- Joins a round gearbox to a squarish motor, and is the fixed ring gear of the input stage.
- All distances run forward from the motor's front face.
- Motor: 58 mm across flats; a centring collar 54.96 mm across stands out 1.8 mm. Four M3 tie screws at x ±26, y ±16.2, heads 5.5 mm across and 3 high.
- Gear housing: 60 mm across, rear face at 6.5 mm, then a 55.4 mm bore with its floor at 17 mm. Radial countersunk holes for M3 at 13.1 mm, every 90° from 0°.
- On that floor: two 3 mm dowels, 4 mm high, radius 27.2, at 63° and 243°; four screw heads, 4.5 across and 2.5 high, radius 27, from 18° every 90°.
- Three planets: 36 teeth, module 0.5, 20°, on a 15 mm radius, from 2.75 to 10.65 mm; 222 N each at peak.
- Joint torque: 20 Nm. Grease inside, splashes outside.
- 3,000 a year.

The planets run partly inside the spigot and partly behind it, so this piece carries their ring teeth as well: 96 teeth, 9.2 mm long for planets 7.9 mm wide. The piece is turned from 42CrMo4 tube, broached, then milled to the motor's outline. Spigot and collar recess are ground true to the teeth, since they centre gearbox and motor on them.

The tie screws' heads partly lie under the 60 mm gear housing. They sink into pockets 3.2 mm deep, open at the corners, over a 3.3 mm floor, and the gear housing then partly covers them.

The spigot's front edge has four notches, 2.6 mm deep, over the screw heads, and two slots 3.02 mm wide with a lead-in for the dowels, which take the 20 Nm. The radial threads sit at 13.0 mm, 0.1 behind the countersinks, so their screws pull the shoulder tight. The spigot's wall gives them 3 mm of thread.

The radial threads run through into the grease, and the tie screws' pockets cut the shoulder back to the spigot. So the radial screws have a locking patch that also seals, and liquid sealant closes the joints to motor and gear housing, on the spigot as well as on the shoulder.

CAD program (CadQuery, mm):

```python
"""Adapter ring. Round-to-square adapter; its spigot carries the gearbox outside and the input stage's ring teeth inside.

Z runs rearward, and a station is a place along it. The motor's front face is at station 55, so a distance forward of that face is 55 less the station.
Seen from the motor, X points right and Y up.
"""

import math
import cadquery as cq

EDGE = 0.3  # edge break
LEAD = 0.5  # lead-in of seats and spigots
CLOSE_SLIP = 0.02
MODULE, PRESSURE_ANGLE, THINNING = 0.5, 20, 0.02  # each tooth is thinned for backlash
RING_TEETH = 96
DOWEL_D = 3
DOWEL_R = 27.2
DOWEL_SLOT_W = DOWEL_D + CLOSE_SLIP
REAR_DOWEL_ANGLES = [63, 243]
DOWEL_SLOT_DEPTH = 4
WALL_R = 27
WALL_ANGLES = [18 + 90 * k for k in range(4)]
NOTCH_W = 6
NOTCH_DEPTH = 2.6
RING_REAR, ADAPTER_REAR = 48.5, 55
RING_BORE = MODULE * (RING_TEETH - 2)
SKIRT_BORE = 55.4
SPIGOT_FRONT, SPIGOT_BORE, ADAPTER_TEETH_FRONT, ADAPTER_TEETH_REAR = 38.3, 49.4, 43.8, 53
RADIAL_AT = 42
RADIAL_M = 3
RADIAL_ANGLES = [0, 90, 180, 270]
COLLAR_D = 55
FRAME, ROUND_D, RIDGE, RIDGE_EDGE, RIDGE_FOOT = 58, 57.8, 38, 0.8, 2.5
TIE_X = 26
TIE_Y = 16.2
TIE_HOLE = 3.4
TIE_POCKET = 5.8
TIE_SEAT = 51.7
TIE_SPOTS = [(sx * TIE_X, sy * TIE_Y) for sx in (1, -1) for sy in (1, -1)]


def polar(radius, degrees):
    return radius * math.cos(math.radians(degrees)), radius * math.sin(math.radians(degrees))


def both_sides(half):
    return [(x, -y) for x, y in half] + half[::-1]


def contour(start, steps, bore=False):
    """(radius, station) points of a turned face. A step is (diameter, its end, front chamfer, rear chamfer)."""
    points, way = [], 1 if bore else -1
    for d, end, front, rear in steps:
        points += [(d / 2 + way * front, start), (d / 2, start + front)] if front else [(d / 2, start)]
        points += [(d / 2, end - rear), (d / 2 + way * rear, end)] if rear else [(d / 2, end)]
        start = end
    return points


def turned(outside):
    """The contour revolved about Z, solid to the axis."""
    section = outside + [(0, outside[-1][1]), (0, outside[0][1])]
    return cq.Workplane("XZ").polyline(section).close().revolve(360, (0, 0, 0), (0, 1, 0))


def at_station(station):
    return cq.Workplane("XY", origin=(0, 0, station))


def radial(angle, radius, station):
    """A workplane on a radius, with its z pointing outward."""
    return cq.Workplane(cq.Plane(origin=(*polar(radius, angle), station), xDir=(0, 0, 1), normal=(*polar(1, angle), 0)))


def flank(teeth):
    """(radius, half angle) at the foot, middle and end of an involute flank, outward, for the gap of a ring gear."""
    pitch, alpha = MODULE * teeth / 2, math.radians(PRESSURE_ANGLE)
    base = pitch * math.cos(alpha)
    low, high = pitch - MODULE, pitch + 1.25 * MODULE
    at_base = (math.pi * MODULE / 2 + THINNING) / (2 * pitch) + math.tan(alpha) - alpha
    radii = [low, (low + high) / 2, high]
    rolls = [math.acos(base / r) for r in radii]
    return [(r, math.degrees(at_base - math.tan(a) + a)) for r, a in zip(radii, rolls)]


def gear_outline(plane, teeth):
    """The toothed hole of a ring gear, with one gap on +X."""
    side, step = flank(teeth), 360 / teeth
    (low, foot), (high, _) = side[0], side[-1]
    outline = plane.moveTo(*polar(low, -foot))
    for k in range(teeth):
        up = [polar(r, k * step - a) for r, a in side]
        down = [polar(r, k * step + a) for r, a in side[::-1]]
        outline = (
            outline.threePointArc(up[1], up[2])
            .threePointArc(polar(high, k * step), down[0])
            .threePointArc(down[1], down[2])
            .threePointArc(polar(low, (k + 0.5) * step), polar(low, (k + 1) * step - foot))
        )
    return outline.close()


def motor_body(front, rear):
    """Four ridges on a round body."""
    length = rear - front
    body = (
        at_station(front).circle(ROUND_D / 2).extrude(length)
        .union(at_station(front).rect(FRAME, RIDGE).extrude(length))
        .union(at_station(front).rect(RIDGE, FRAME).extrude(length))
    )
    body = body.edges("|Z").filter(lambda e: math.hypot(e.Center().x, e.Center().y) < FRAME / 2).fillet(RIDGE_FOOT)
    return body.edges("|Z").filter(lambda e: math.hypot(e.Center().x, e.Center().y) > FRAME / 2 + RIDGE_FOOT).fillet(RIDGE_EDGE)


ADAPTER_SPIGOT = contour(SPIGOT_FRONT, [(SKIRT_BORE - CLOSE_SLIP, RING_REAR, LEAD, 0)])
ADAPTER_INSIDE = contour(SPIGOT_FRONT, [(SPIGOT_BORE, ADAPTER_TEETH_FRONT, EDGE, 0), (RING_BORE, ADAPTER_TEETH_REAR, EDGE, EDGE), (COLLAR_D, ADAPTER_REAR, 0, EDGE)], bore=True)


def tie_pockets():
    """Room for the heads of the tie screws, open at the ridges' corners."""
    return (
        at_station(RING_REAR)
        .pushPoints([(x + math.copysign(1, x), y + math.copysign(1, y)) for x, y in TIE_SPOTS])
        .rect(TIE_POCKET + 2, TIE_POCKET + 2)
        .extrude(TIE_SEAT - RING_REAR)
        .edges("|Z")
        .fillet(TIE_POCKET / 2)
    )


part = motor_body(RING_REAR, ADAPTER_REAR).union(turned(ADAPTER_SPIGOT)).cut(turned(ADAPTER_INSIDE))
part = part.cut(gear_outline(at_station(ADAPTER_TEETH_FRONT), RING_TEETH).extrude(ADAPTER_TEETH_REAR - ADAPTER_TEETH_FRONT))
part = part.cut(tie_pockets())

notches = (
    at_station(SPIGOT_FRONT)
    .polarArray(WALL_R, WALL_ANGLES[0], 360, len(WALL_ANGLES))
    .rect(2 * NOTCH_W, NOTCH_W)
    .extrude(NOTCH_DEPTH)
)
part = part.cut(notches)

half = DOWEL_SLOT_W / 2
for a in REAR_DOWEL_ANGLES:  # slots for the dowels, with a lead-in
    slot = (
        radial(a, DOWEL_R, SPIGOT_FRONT)
        .polyline(both_sides([(0, half + LEAD), (LEAD, half), (DOWEL_SLOT_DEPTH, half)]))
        .close()
        .extrude(NOTCH_W, both=True)
    )
    part = part.cut(slot)

part = part.cut(at_station(TIE_SEAT).pushPoints(TIE_SPOTS).circle(TIE_HOLE / 2).extrude(ADAPTER_REAR - TIE_SEAT))
for a in RADIAL_ANGLES:
    part = part.cut(radial(a, SKIRT_BORE / 2, RADIAL_AT).circle(RADIAL_M / 2).extrude(-(SKIRT_BORE - RING_BORE) / 2))

result = part
```
